For a small centrifugal pump on a spraying drone we need the rotor: 8,000 rpm, 1.4 bar with the outlet shut, and about 7.5 L/min at 1 bar. The motor's face is the datum; its 5 mm shaft stands out 7.5 mm, with a flat 0.5 mm deep and an M3 thread in the end, and brings 0.07 N m, or 0.15 at peak. The chamber round it is 42.4 mm across at its narrowest and 14 mm deep, with a 20 mm inlet in the far wall, the liquid is pesticide or fertiliser, the shaft turns anticlockwise as seen from that inlet, and 2,000 rotors a year are wanted.

Pressure sets the diameter. With the outlet shut I count on half of ρu²; 1.4 bar then needs 16.8 m/s at the rim, which is 40 mm at 8,000 rpm. That leaves at least 1.2 mm to the chamber wall.

Six vanes, 2.2 mm thick, stand on a 2.5 mm back plate and sweep back by 48° from where they start, 7 mm from the axis and so inside the inlet. They are open in front, so the piece draws from a plain two-part mould. At 11.9 mm overall they run 0.6 mm from the far wall. The flow at 1 bar has to be tested.

The D-shaped seat is 6 mm deep and bottoms on the shaft's end, which sets the back plate 1.5 mm off the motor. An M3 screw clamps the hub's last 2 mm. Peak torque puts about 150 N on 9 mm² of flat, or 17 MPa, which acetal takes, and it hardly swells in water.

The model, in build123d:

```python
"""Impeller. The back plate lies on z = 0, the vanes stand toward the pump's eye and sweep back from an anticlockwise turn."""

import math
from build123d import *

CUT = Mode.SUBTRACT
DRAFT = 1
CLEAR = {3: 3.4, 4: 4.5, 5: 5.5, 6: 6.6}  # holes that screws pass
PUMP_SHAFT = 5
IMPELLER_D, IMPELLER_H, IMPELLER_VANES, IMPELLER_HUB, IMPELLER_SEAT = 40, 11.9, 6, 8, 6  # 1.4 bar shut, 7.5 L/min at 1 bar and 8000 rpm


def corner_arcs(points, r=0):
    """For each corner (x, y) or (x, y, radius) of an outline: where its arc starts, its middle, its end, and its radius (negative clockwise)."""
    spots, out = [Vector(p[0], p[1]) for p in points], []
    for k, here in enumerate(spots):
        radius = points[k][2] if len(points[k]) > 2 else r
        back, on = (spots[k - 1] - here).normalized(), (spots[(k + 1) % len(spots)] - here).normalized()
        half = math.radians(back.get_angle(on)) / 2
        reach = radius / math.tan(half)
        middle = here + (back + on).normalized() * (radius / math.sin(half) - radius) if radius else here
        out.append((here + back * reach, middle, here + on * reach, math.copysign(radius, on.cross(back).Z)))
    return out


def laid(wire, z, on):
    face = Face(wire)
    return (on.location if isinstance(on, Plane) else on) * Pos(0, 0, z) * (face if face.normal_at().Z > 0 else -face)


def outline(points, r=0, z=0, on=Plane.XY):
    arcs, edges = corner_arcs(points, r), []
    for (a, middle, b, radius), following in zip(arcs, arcs[1:] + arcs[:1]):
        if radius:
            edges.append(Edge.make_three_point_arc(a, middle, b))
        if (following[0] - b).length > 1e-6:
            edges.append(Edge.make_line(b, following[0]))
    return laid(Wire(edges), z, on)


def box_points(w, h, r=0, at=(0, 0)):
    return [(at[0] + sx * w / 2, at[1] + sy * h / 2, r) for sx, sy in ((-1, -1), (1, -1), (1, 1), (-1, 1))]


def oblong(w, h, r=0, at=(0, 0), z=0, on=Plane.XY):
    return outline(box_points(w, h, r, at), z=z, on=on)


def disc(d, at=(0, 0), z=0, on=Plane.XY):
    return laid(Wire.make_circle(d / 2, Plane((at[0], at[1], 0))), z, on)


def d_shaft(d, z=0, play=0):
    """A shaft's section with its driving flat."""
    return (disc(d + play, z=z) & oblong(2 * d, 2 * d, at=(d / 2 - 0.5 + play / 2 - d, 0), z=z)).face()


with BuildPart() as impeller:
    extrude(disc(IMPELLER_D), 2.5, taper=3)
    extrude(disc(10.5), IMPELLER_HUB, taper=DRAFT)
    extrude([oblong(13.8, 2.2, 0.8, (6.9, 0), 2, Rot(0, 0, 360 * k / IMPELLER_VANES) * Pos(7, 0, 0) * Rot(0, 0, -48)) for k in range(IMPELLER_VANES)], IMPELLER_H - 2, taper=DRAFT)
    extrude(d_shaft(PUMP_SHAFT, play=0.05), IMPELLER_SEAT, mode=CUT)
    extrude(disc(CLEAR[3]), IMPELLER_HUB, mode=CUT)

result = impeller.part
```
